A hardened steel rack, 15.94 mm across with teeth cut into one side, slides 29.3 mm out and back to swing a valve's gate, and this part guides it where it enters the aluminium gear housing. The housing's face has a hole 20 mm across and 30 mm deep; the pinion, 48 mm across, turns on an axis 46 mm behind that face and 29 mm to the side of the rack's centre, and a return spring of 42 mm bore stands round the hole, in a recess 3 mm deep in the face. The gate's weight loads the teeth with up to 390 N, which pushes the rack sideways with 390 x tan 20° = 142 N. It must last 50 cycles a day for ten years at up to 80 °C, in a yearly lot of 200.

Ten years make 182,500 cycles of 58.5 mm, or 10.7 km of sliding. Greased CuSn12 bronze wears well against hardened steel, and the aluminium housing alone would not. The bore and the rack are greased at assembly, with a grease that bears 80 °C.

The bush reaches 28 mm into the housing, close to the teeth's contact: its inner end is 2.4 mm from the pinion. The side force presses the rack's round back against it, not the teeth.

The outside is 20.04 mm, a press fit of 0.04 mm in the hole, with a taper at the inner end to start it. The bore is made 16.03 mm. Pressing closes it by about 0.03 mm, which leaves 0.06 mm of play on the 15.94 mm rack.

A flange 24 mm across and 2 mm thick sets the depth and stands free inside the spring.

Bore and outside are turned in one chucking, so they share an axis, and the lathe also holds the seat to size for its press fit.

The model, in build123d:

```python
"""Rack bush."""

from build123d import *

RACK_D = 16
BUSH_D = 20
BUSH_L = 28
CUT = Mode.SUBTRACT
BUSH_OUTSIDE = [(9.7, -BUSH_L), (BUSH_D / 2 + 0.02, 1 - BUSH_L), (BUSH_D / 2 + 0.02, 0), (12, 0), (12, 2)]
BUSH_INSIDE = [(RACK_D / 2 + 0.015, z) for z in (-BUSH_L, 2)]  # closes by 0.03 when it is pressed in
profile = BUSH_OUTSIDE + BUSH_INSIDE[::-1]
grooves = ()

with BuildPart() as part:
    with BuildSketch(Plane.XZ):
        Polygon(*profile, align=None)
        for r0, r1, z, width in grooves:
            with Locations(((r0 + r1) / 2, z)):
                Rectangle(abs(r1 - r0), width, mode=CUT)
    revolve(axis=Axis.Z)

result = part.part
```
